We need the plate that closes the top of a 32 kg spraying drone's hub; 300 a year. Datum: hub centre, angles in plan.

Below it:
- Three arm roots at 60, 180 and 300°. Each has M3 threads 211 mm out, 13.5 mm either side of the arm's line, and 4 mm dowels 211 out, 6.5 either side.
- Ribs on the same lines: M3 threads 183 out, 24.5 either side.
- Six posts with M3 threads, 128 out at 30° and every 60°.
- Walls between the arms, outer faces 128 from the centre.

Above it:
- A removable cover on a hexagonal seal, 117 to 128 from centre to flats, with M3 screws 122.7 out at 0° and every 60°.
- A mast 172 out at 180°: 11.8 mm pilot carrying a lead, M3 threads 170 out, 10 either side.

Electronics below are serviced from above. At full thrust each arm pushes inward with 1.2 kN. Expect spray and washing.

The plate ties three arms together, carries a sealed cover and leaves the electronics within reach. A triangle with its tips cut off at 219 mm covers the roots, and its sides at 129.5 mm cover walls and seal.

I rout it from 3 mm 6061-T6 sheet and anodise it against the spray. Every feature is a through cut or a countersink from above, so one setting cuts it; a second only breaks the lower edges.

A hexagonal opening, 200 mm across flats, gives access and leaves bands 29.5 mm wide along the sides. An arm's 1.2 kN splits into 0.7 kN along two bands. At the cover's screw hole that is 700 / (25.1 x 3) = 9 MPa before bending, so the opening costs little.

The dowel holes are reamed to 4.03 mm to slide over their pins. The cover's holes are 4.4 mm, for pressed-in steel nuts, because 3 mm of aluminium is a poor thread for screws that are opened often. The screws into roots, ribs and posts are countersunk.

The model, in FreeCAD:

```python
"""Top plate."""

import math

import FreeCAD as App
import Part
from FreeCAD import Vector

PLATE = 3
PLATE_R, PLATE_TIP = 129.5, 219
BAY_TOP = 100
RIB_X = 177
RIB_T = 12
RIB_SCREW = 24.5
POST_R = 128
CANOPY_SCREW = 122.7
MAST_PILOT = 12
MAST_SCREWS = [(2, 10), (2, -10)]
MAST_LEFT_R = 172
FACE_R = 255
ROOT_SCREW = (-44, 13.5)
DOWEL, DOWEL_Y = (4, 8), 6.5  # in line with the root's screws
DOWEL_SLIP = DOWEL[0] + 0.03
CLEAR = {3: 3.4, 4: 4.5, 5: 5.5}
COS30 = math.cos(math.radians(30))
Z = Vector(0, 0, 1)
SIDES = (1, -1)


def polar(r, angle):
    return (r * math.cos(math.radians(angle)), r * math.sin(math.radians(angle)))


def turned(point, angle):
    return polar(math.hypot(*point), math.degrees(math.atan2(point[1], point[0])) + angle)


def outline(*corners):
    """A face through corners (x, y, radius), each of them rounded."""
    spots, runs = [Vector(x, y, 0) for x, y, r in corners], []
    for k, (x, y, r) in enumerate(corners):
        p = spots[k]
        a, b = (spots[k - 1] - p).normalize(), (spots[(k + 1) % len(spots)] - p).normalize()
        half = a.getAngle(b) / 2
        middle = p + (a + b).normalize() * (r / math.sin(half) - r)
        runs.append((p + a * (r / math.tan(half)), middle, p + b * (r / math.tan(half))))
    edges = []
    for (start, middle, end), following in zip(runs, runs[1:] + runs[:1]):
        edges.append(Part.Arc(start, middle, end).toShape())
        edges.append(Part.LineSegment(end, following[0]).toShape())
    return Part.Face(Part.Wire(edges))


def hexagon(apothem, r):
    return outline(*[(*polar(apothem / COS30, 30 + 60 * k), r) for k in range(6)])


SINK_D = 6.9


UPPER = (60, 180, 300)
CORNER_SCREWS = [(FACE_R + ROOT_SCREW[0], ROOT_SCREW[1]), (RIB_X + RIB_T / 2, RIB_SCREW)]
POSTS = [polar(POST_R, 30 + 60 * k) for k in range(6)]
CANOPY_SCREWS, CLINCH_HOLE = [polar(CANOPY_SCREW, 60 * k) for k in range(6)], 4.4


def corner_screws(angles):
    return [turned((x, side * y), a) for a in angles for x, y in CORNER_SCREWS for side in SIDES]


def root_dowels(angles):
    return [turned((FACE_R + ROOT_SCREW[0], side * DOWEL_Y), a) for a in angles for side in SIDES]


def plate_holes(spots, d, sink=False):
    """Cutters for holes through the plate, countersunk from the top if sink is set."""
    cutters = []
    for x, y in spots:
        top = Vector(x, y, PLATE)
        cutters.append(Part.makeCylinder(d / 2, PLATE, top, -Z))
        if sink:
            cutters.append(Part.makeCone(SINK_D / 2, d / 2, (SINK_D - d) / 2, top, -Z))
    return cutters


def mast_holes(x):
    return plate_holes([(x + u, v) for u, v in MAST_SCREWS], CLEAR[3]) + plate_holes([(x, 0)], MAST_PILOT)


def star(angles):
    """A triangle with the tips cut off."""
    half = (2 * PLATE_R - PLATE_TIP) / (2 * COS30)
    return outline(*[(*turned((PLATE_TIP, k * half), a), 2) for a in angles for k in (-1, 1)])


TOP_HOLES = (
    plate_holes(corner_screws(UPPER) + POSTS, CLEAR[3], sink=True)
    + plate_holes(CANOPY_SCREWS, CLINCH_HOLE)
    + mast_holes(-MAST_LEFT_R)
    + plate_holes(root_dowels(UPPER), DOWEL_SLIP)
)

plate = star(UPPER).extrude(Z * PLATE)
plate = plate.cut(hexagon(BAY_TOP, 20).extrude(Z * PLATE))
for hole in TOP_HOLES:
    plate = plate.cut(hole)

result = plate
Part.show(result)
```
